Two of these parts, on opposite sides of a flowmeter's neck, clamp the transmitter against turning and let it go when the display must face another way; 6,000 are needed a year, for outdoor use at -20 to +50 °C. Measured from the neck axis and the top face of a fixed flange, each finds an M5 tapped hole at 41 mm radius and a flat rim from 43 to 47.5 mm, and must press on a shoulder of the transmitter's foot that lies 0.5 mm up, between 27.5 and 29.4 mm radius, in a groove 5.5 mm high; above the groove the neck has a radius of about 30 mm, and the housing's body begins 26 mm up. The foot sits in a dry 20° cone, and a 250 N push on the transmitter can twist it with 40 Nm or tip it with 39 Nm.

This is a strap clamp: a heel stands on the flange rim, a lip presses on the foot, and one screw pulls between them. At 5 Nm the screw pulls about 5 / (0.2 x 0.005) = 5 kN. The heel is 0.5 mm high, level with the foot's shoulder, so the underside between heel and lip stays off the flange and takes none of that pull.

The lip is 4.5 mm thick, which leaves 1 mm in the groove, and follows the foot through 145°. Above it the shoe steps back to clear the neck by about 1 mm.

At 6,000 a year it is die-cast to size in aluminium A380 and powder-coated. Two pockets 5 mm deep keep the section even. The washer's seat is open to the outside, since a closed one would leave a knife edge at the rim.

I estimate 30 to 45 Nm of grip from both shoes, against the 40 Nm twist, so it may fall up to 10 Nm short. The two screws must therefore be of class 10.9, zinc-flake coated, and take 7 Nm instead of 5: each then pulls about 7 kN, and the estimate rises by 7 / 5 to between 42 and 63 Nm. It must be tested.

CAD program (CadQuery, mm):

```python
"""Clamp shoe. A strap clamp: the heel stands on the flange, the lip presses the foot of the transmitter down.

z = 0 is the underside of the lip, 0.5 mm above the top face of the flange; the z axis is the neck's.
"""

from math import cos, radians, sin, tan
import cadquery as cq

SLOPE = tan(radians(1.2))  # draft of the two end faces
TABLE_R = 47.5
SHOE_H = 10
SHOE_GAP = 17
SHOE_SCREW_R = 41
HEEL_H, HEEL_X, LIP_R, LIP_H = 0.5, 44, 28, 4.5
CONICAL_WASHER = (5.3, 11, 1.2)  # DIN 6796, on seats that are masked for painting
NECK_R = 30


def arc_slot(plane, radius, half_angle, width):
    """A slot along an arc about the origin, centred on the x axis of the workplane."""
    c, s = cos(radians(half_angle)), sin(radians(half_angle))
    w = width / 2
    outer, inner = radius + w, radius - w
    tip_x, tip_y = radius * c - w * s, radius * s + w * c
    return (
        plane.moveTo(outer * c, -outer * s)
        .threePointArc((outer, 0), (outer * c, outer * s))
        .threePointArc((tip_x, tip_y), (inner * c, inner * s))
        .threePointArc((inner, 0), (inner * c, -inner * s))
        .threePointArc((tip_x, -tip_y), (outer * c, -outer * s))
        .close()
    )


high = SHOE_H - HEEL_H
shoe = (
    cq.Workplane("XZ")
    .polyline([(LIP_R, 0), (HEEL_X, 0), (HEEL_X, -HEEL_H), (TABLE_R - 0.1, -HEEL_H), (TABLE_R, 0), (TABLE_R - 0.5, high),
               (NECK_R + 1.5, high), (NECK_R + 1, LIP_H), (LIP_R + 0.3, LIP_H)])
    .close()
    .revolve(360, (0, 0, 0), (0, 1, 0))
)
shoe = shoe.faces(">Z").edges(cq.selectors.RadiusNthSelector(-1)).fillet(1.5)
shoe = (
    shoe.edges("%CIRCLE")
    .filter(lambda e: abs(e.radius() - (NECK_R + 1)) < 0.01)  # inner corner, where the lip meets the step above it
    .fillet(0.8)
)

gap = (
    cq.Workplane("XZ")
    .polyline([(SHOE_GAP / 2 - SLOPE * SHOE_H, -SHOE_H), (SHOE_GAP / 2 + SLOPE * 2 * SHOE_H, 2 * SHOE_H),
               (-2 * TABLE_R, 2 * SHOE_H), (-2 * TABLE_R, -SHOE_H)])
    .close()
    .extrude(2 * TABLE_R, both=True)
)
shoe = shoe.cut(gap)
shoe = shoe.cut(
    cq.Workplane("XY", origin=(0, 0, -HEEL_H))
    .box(2 * HEEL_X + 1, 2 * TABLE_R, HEEL_H, centered=(True, True, False))
)

screw = cq.Workplane("XY", origin=(SHOE_SCREW_R + 5, 0, high))
shoe = shoe.cut(screw.slot2D(10 + 6.3, 6.3).extrude(-SHOE_H, taper=1.5))
seat = CONICAL_WASHER[1] + 1
shoe = shoe.cut(screw.slot2D(10 + seat, seat).extrude(-CONICAL_WASHER[2], taper=5))

for angle in (42, -42):  # cored pockets
    plane = cq.Workplane("XY", origin=(0, 0, high)).transformed(rotate=(0, 0, angle))
    shoe = shoe.cut(arc_slot(plane, 39, 24, 9).extrude(LIP_H - high, taper=5))

result = shoe
```
